This part fixes a wheel motor beside its axle inside a robot's hull and keeps their gears in mesh. Origin: on the axle, in the plane of the motor's face; x to the rear, y up, z outward.

- Motor: 60 mm in diameter, axis at (19.6, 7.5), pilot 22 mm, six M3 threads on a 34 mm circle, at 30° and every 60° from there.
- Hull wall: inner face at z 12, with a 30 mm bore on the axle, free for 3 mm of depth.
- Three M4 screws come through the wall on a 40 mm circle at 145, 245 and 295°. Water must not pass along them.
- Hull floor: y -26.
- Gears: z 6.5 to 14.5, tips 27 mm across on the axle and 19 mm on the motor. The axle's end reaches in to z 4.
- Cover: y 18.5 ahead of the axle. Over the motor, up to z 8.5, a room in it rises in steps from y 22.5 at 33 mm either side of the motor's axis to y 38.5 within 19 mm of it. Against the wall, at z 9 to 12, two keys hang from the cover to y 16, one between x -12 and 12.3, the other between x 26 and 43.

It is lowered in with the motor attached. The axle clutch slips at 5.5 N m. A side landing loads the motor with about 1.6 kN along its axis. 300 a year.

The gears need 21 mm between centres, so one piece should locate on both axes. I mill it from 6061-T6: a 6 mm plate for the motor, and a part ring that stands 12 mm high against the wall. The ring is open toward the motor, where the pinion meshes.

A 2.5 mm pilot of 29.96 mm enters the wall's bore and centres the mount. A foot ends 0.1 mm above the floor and sets its angle while the screws go in. The ring takes the three M4 screws in threads 9 mm deep, and a shallow seat round each holds an O-ring against the wall.

Inside, a 27.8 mm recess clears the axle gear by 0.4 mm all round and goes down to z 3, past the axle's end. Four of the motor's six threads are used, with the screw heads sunk 3.2 mm into the plate. The top is cut away to y 18.3 ahead of the axle to pass under the cover, and rises to 29.5 over the motor. The ring starts at 130°, which keeps it 1.3 mm clear of the cover's front key, and the plate ends 3 mm short of both keys.

CAD program (build123d, mm):

```python
"""Left motor mount. Holds the wheel motor at its distance from the axle. Its foot clocks it on the floor, and its pilot centres it in the bore of the hull's wall. The origin lies on the axle, at the motor's face."""

from math import cos, radians, sin
from build123d import *

WHEEL_D = 155
AXLE_Z = WHEEL_D / 2
MODULE = 1
PINION_TEETH = 17
AXLE_TEETH = 25
MOTOR_SPAN, MOTOR_RISE = MODULE * (PINION_TEETH + AXLE_TEETH) / 2, 21  # from the front axle, and degrees above it
MOTOR_AT = (MOTOR_SPAN * cos(radians(MOTOR_RISE)), MOTOR_SPAN * sin(radians(MOTOR_RISE)))
PITCH = {2: 0.4, 2.5: 0.45, 3: 0.5, 4: 0.7, 5: 0.8, 6: 1}
CLEAR = {2: 2.4, 2.5: 2.9, 3: 3.4, 4: 4.5}
SCREW_SEAT = (6.9, 0.75)
SLIP = 0.04
HEAD_ROOM = 3.2
MOUNT_THREAD = 9
SIDE_X = 72
BELLY_Z = 49.5
SEAM_Z = 96
AXLE_WALL = 9
FLOOR = 2
FLOOR_Z = BELLY_Z + FLOOR
THICK_X = SIDE_X - AXLE_WALL
NOSE_CIRCLE = 40
THROUGH_ANGLES, BLIND_ANGLES, NOTCH_ANGLE = (145, 245, 295), (200, 340), 35  # at the front: into the motor mount, into the wall, and beside the pinion
CARRIER_SPIGOT = (30, 6)
MOTOR_PILOT = 22
MOTOR_CIRCLE = 34
MOTOR_SCREW_ANGLES = (30, 90, 150, 330)
MOUNT_X, MOUNT_T, MOUNT_R, MOUNT_ARC, MOUNT_PILOT = 51, 6, 25, (130, 335), 2.5
MOUNT_REACH, MOUNT_TOP, MOUNT_FOOT, MOUNT_RECESS = 19, 29.5, (-8, 12), (27.8, 3)  # behind the motor's axis; above the axle; from, to; room for the axle's gear and circlip
MOUNT_FLAT = 18  # from the axle to the flat between the ring's first two screws


def polar(r, angle):
    return r * cos(radians(angle)), r * sin(radians(angle))


def outline(corners):
    """A sketch through (x, y) or (x, y, radius) corners."""
    with BuildSketch() as sketch:
        with BuildLine():
            Polyline([c[:2] for c in corners], close=True)
        make_face()
        for x, y, r in (c for c in corners if len(c) == 3):
            fillet(sketch.vertices().sort_by_distance((x, y, 0))[0], r)
    face = sketch.sketch.face()
    return Sketch([face if face.normal_at().Z > 0 else -face])


def spun(points):
    """The half section through (diameter, z) points, to revolve about Z."""
    return Plane.XZ * outline([(d / 2, z) for d, z in points])


def level(z):
    return Plane.XY.offset(z)


def spread(planes, spots):
    return [plane.location * Pos(*spot) for plane in (planes if isinstance(planes, list) else [planes]) for spot in spots]


def tapped(planes, spots, d, depth):
    """Blind tapped holes into the part that is being built, drilled two pitches deeper than the thread."""
    core, end = d - PITCH[d], depth + 2 * PITCH[d]
    hole = revolve(spun([(0, 0), (d, 0), (d, -depth), (core, -depth), (core, -end), (0, -end)]), mode=Mode.PRIVATE)
    with Locations(spread(planes, spots)):
        add(hole, mode=Mode.SUBTRACT)


def bored(planes, spots, d, depth):
    """Plain holes or counterbores, down from the plane."""
    with Locations(spread(planes, spots)):
        Cylinder(d / 2, depth, align=DOWN, mode=Mode.SUBTRACT)


DOWN = (Align.CENTER, Align.CENTER, Align.MAX)


def carrier_holes(side):
    """In the hull's side: three for the screws that reach the motor mount; then the tapped one that opens beside the pinion, and two blind ones."""
    return [[(side * x, y) for x, y in (polar(NOSE_CIRCLE / 2, a) for a in angles)] for angles in (THROUGH_ANGLES, (NOTCH_ANGLE, *BLIND_ANGLES))]


MOUNT_H = THICK_X - MOUNT_X


def mount_holes(side):
    """Motor screws, and the M4 screws that come through the hull's wall."""
    return ([(side * (MOTOR_AT[0] + x), MOTOR_AT[1] + y) for x, y in (polar(MOTOR_CIRCLE / 2, a) for a in MOTOR_SCREW_ANGLES)],
            carrier_holes(side)[0])


(first, last), (toe, heel) = MOUNT_ARC, MOUNT_FOOT
shoulder, sole, back = SEAM_Z - AXLE_Z - 0.2, FLOOR_Z + 0.1 - AXLE_Z, MOTOR_AT[0] + MOUNT_REACH
with BuildPart() as mount:
    with BuildSketch():  # the half ring that stands on the hull's wall
        Circle(MOUNT_R)
        add(outline([(0, 0), polar(50, last), (50, 50), polar(50, first)]), mode=Mode.SUBTRACT)
    extrude(amount=MOUNT_H + MOUNT_PILOT)
    pilot, end = CARRIER_SPIGOT[0] - SLIP, MOUNT_H + MOUNT_PILOT
    revolve(spun([(pilot, MOUNT_H), (3 * MOUNT_R, MOUNT_H), (3 * MOUNT_R, end), (pilot - 0.6, end), (pilot, end - 0.3)]), mode=Mode.SUBTRACT)
    with BuildSketch():  # the motor plate
        Circle(MOUNT_R)
        add(outline([(toe - 10, sole + 9), (toe, sole), (heel, sole), (back, -7, 6), (back, 20, 6), (MOTOR_AT[0] + 5, MOUNT_TOP, 6), (6, MOUNT_TOP), (0, 0)]))
    extrude(amount=MOUNT_T)
    extrude(outline([(-30, shoulder), (-6, shoulder, 6), (MOTOR_AT[0] - 5, MOUNT_TOP), (-30, MOUNT_TOP)]), MOUNT_H, mode=Mode.SUBTRACT)
    with BuildSketch():
        with PolarLocations(MOUNT_FLAT, 1, sum(THROUGH_ANGLES[:2]) / 2):
            Rectangle(MOUNT_R, 2 * MOUNT_R, align=(Align.MIN, Align.CENTER))
    extrude(amount=MOUNT_H, mode=Mode.SUBTRACT)
    motor_screws, carrier_screws = mount_holes(1)
    face = level(MOUNT_T)
    bored(face, [MOTOR_AT], MOTOR_PILOT, MOUNT_T)
    bored(level(end), [(0, 0)], MOUNT_RECESS[0], end - MOUNT_T + MOUNT_RECESS[1])
    bored(face, motor_screws, CLEAR[3], MOUNT_T)
    bored(face, motor_screws, 6, HEAD_ROOM)
    tapped(level(MOUNT_H), carrier_screws, 4, MOUNT_THREAD)
    bored(level(MOUNT_H), carrier_screws, *SCREW_SEAT)

result = mount.part
```
